A diagonal brace meets a frame bar at 45 degrees on an outdoor robot. Its mitred end bears on the bar but can slide along it. The part wanted here holds that end in place.

- Both bars are 20 mm wide, with a 6 mm slot along the middle of each face for M5 slot nuts.
- On the open side their faces form a corner of 135 degrees, which is the datum. The part lies in that corner.
- Along the bar's face the brace pushes with up to 310 N.
- A fitter must reach the screws with a hex key from the open side.
- Nothing may stick out past the sides of the bars.
- Twenty a year, exposed to rain.

The corner is an odd angle for bought brackets, and twenty a year do not justify a die, so I fold a strip of 3 mm 5052-H32 by 45 degrees. This alloy bends well at the 4 mm inside radius. The outside of the bend is rounder than the corner, so both legs lie flat on the bars.

Each leg is 26 mm long with one 5.5 mm hole, 18 mm from the corner. That keeps a 9.5 mm screw head on the flat, well clear of the bend, and leaves 8 mm beyond the hole's centre. The strip is 18 mm wide, 1 mm inside the bar's edge on each side.

Beside the hole (18 - 5.5) x 3 = 37.5 mm² remain, so 310 N is a direct stress of 8 MPa. One M5 clamped at 3 kN holds about 450 N by friction.

CAD program (build123d, mm):

```python
"""Brace strap. Lies in the obtuse corner at each end of a brace; the origin is that corner."""

from collections import namedtuple
from math import atan2, cos, degrees, radians, sin, tan
from build123d import *

EZ = Vector(0, 0, 1)
ON_BASE = (Align.CENTER, Align.CENTER, Align.MIN)
PITCH = {3: 0.5, 4: 0.7, 5: 0.8, 6: 1.0, 10: 1.0}  # M10 is fine
CLEAR = {3: 3.4, 4: 4.5, 5: 5.5, 6: 6.6}
HALF = 10
BRACE_ANGLE = 45
STRAP_T, STRAP_LEG, STRAP_HOLE = 3, 26, 18
MOUNT_R = 4
Drilling = namedtuple("Drilling", "at along d depth kind")  # kind: through, blind, tapped, tapped through, reamed


def holes(points, along, d, depth, kind="through"):
    return [Drilling(Vector(p), along, d, depth, kind) for p in points]


def sink(table):
    """Cuts the holes into the part that is being built; a blind thread has its core hole three pitches deeper."""
    for hole in table:
        with Locations(Plane(origin=hole.at, z_dir=hole.along)):
            Cylinder(hole.d / 2, hole.depth, align=ON_BASE, mode=Mode.SUBTRACT)
            if hole.kind == "tapped":
                Cylinder((hole.d - PITCH[hole.d]) / 2, hole.depth + 3 * PITCH[hole.d], align=ON_BASE, mode=Mode.SUBTRACT)


def folded(points, thickness, radius, plane):
    """The section of a folded sheet whose middle runs through the points."""
    with BuildSketch(plane) as sketch:
        with BuildLine() as line:
            FilletPolyline(*points, radius=radius + thickness / 2)
        ribbon = line.wire().offset_2d(thickness / 2, side=Side.BOTH)
        add(Face(ribbon))
        for end, before in ((points[0], points[1]), (points[-1], points[-2])):
            with Locations(Location(end, degrees(atan2(end[1] - before[1], end[0] - before[0])))):
                Rectangle(thickness, 2 * thickness, align=(Align.MIN, Align.CENTER), mode=Mode.SUBTRACT)
    return sketch.sketch


up = Vector(-cos(radians(BRACE_ANGLE)), sin(radians(BRACE_ANGLE)))
out = Vector(up.Y, -up.X)
knee = (STRAP_T / 2 * tan(radians(BRACE_ANGLE / 2)), STRAP_T / 2)
tip = up * STRAP_LEG + out * STRAP_T / 2
with BuildPart() as strap:
    extrude(folded([(STRAP_LEG, STRAP_T / 2), knee, (tip.X, tip.Y)], STRAP_T, MOUNT_R, Plane.XZ), HALF - 1, both=True)
    sink(holes([(STRAP_HOLE, 0, 0)], EZ, CLEAR[5], STRAP_T))
    sink(holes([(up.X * STRAP_HOLE, 0, up.Y * STRAP_HOLE)], Vector(out.X, 0, out.Y), CLEAR[5], STRAP_T))

result = strap.part
```
